Batteries are lowered into a drone through a hatch, often by someone who can't see the floor of the bay. One of these at each corner of the stack must lead them in and then keep them from shifting.

Origin: the stack's corner on the floor, with room for packs that are 0.5 oversize; the packs lie toward −x and −y. They lie on a 5 mm mat in two layers of 66, tied down to the floor by two belts, and rise from 5 to 137 above the floor. An M3 screw comes up through the floor at (4.2, 4.2).

A frame plate surrounds the stack between heights 76 and 77.5. Its edges run at x = 2.7 and y = 2.7, and it may be used as a support. The part is lowered in from above, and a 9 mm hole in the plate, over the screw, gives its foot room to pass. Above it there is free space, 20 outward.

With the aircraft on its side, 10 kg of packs lean on two corners, so each takes 49 N. 160 a year.

An angle that holds the corner on two sides is enough: legs of 18 and a wall of 2.4. Standing alone it would be a tall, thin cantilever, so I use the frame plate. The wall's outside passes 0.3 from the plate's edges, and under the 49 N it leans on them instead of bending from its foot.

The straight part ends at 78.5, 1 above the plate. From there both walls slope outward by 12 over a height of 20. A pack that comes down up to 12 off its place is pushed back by the ramp, and the hand above needs no view of the floor. The straight part holds only the lowest 7.5 of the upper layer, and the belts keep that layer from tipping.

The foot has one boss, 8.4 across and 14 high, outside the corner where the packs don't reach, with a hole for an M3 insert. It just passes the plate's 9 mm hole. One screw suffices because the plate stops the guide from turning.

PA12 is kinder to the packs' wrapping than metal. Sintering gives the double ramp without a mould, which 160 a year would hardly repay.

CAD program (build123d, mm):

```python
"""Battery stop. Guides a corner of the packs down to the mat; the origin is its inside corner."""

from build123d import *

PLATE_T = 1.5
FLOOR_TOP, RING_UNDER = -49, 27
RING_TOP = RING_UNDER + PLATE_T
GUIDE_LEG = 18
GUIDE_WALL = 2.4
GUIDE_BOSS = 4.2
GUIDE_H, GUIDE_RAMP, GUIDE_RAMP_H = RING_TOP + 1 - FLOOR_TOP, 12, 20
UP = (Align.CENTER, Align.CENTER, Align.MIN)


def funnel(reach, grow):
    """A square from -reach to grow on both axes that rises through the ring plate and then widens by the ramp."""
    sections = []
    for z, side in ((0, grow), (GUIDE_H, grow), (GUIDE_H + GUIDE_RAMP_H, grow + GUIDE_RAMP)):
        with BuildSketch(Plane((-reach, -reach, z))) as section:
            Rectangle(reach + side, reach + side, align=(Align.MIN, Align.MIN))
        sections.append(section.sketch)
    with BuildPart() as body:
        loft(sections, ruled=True)
    return body.part


with BuildPart() as stop:
    add(funnel(GUIDE_LEG, GUIDE_WALL))
    with Locations((GUIDE_BOSS, GUIDE_BOSS)):
        Cylinder(GUIDE_BOSS, 14, align=UP)
        Cylinder(2, 8, align=UP, mode=Mode.SUBTRACT)
    add(funnel(GUIDE_LEG + 1, 0), mode=Mode.SUBTRACT)

result = stop.part
```
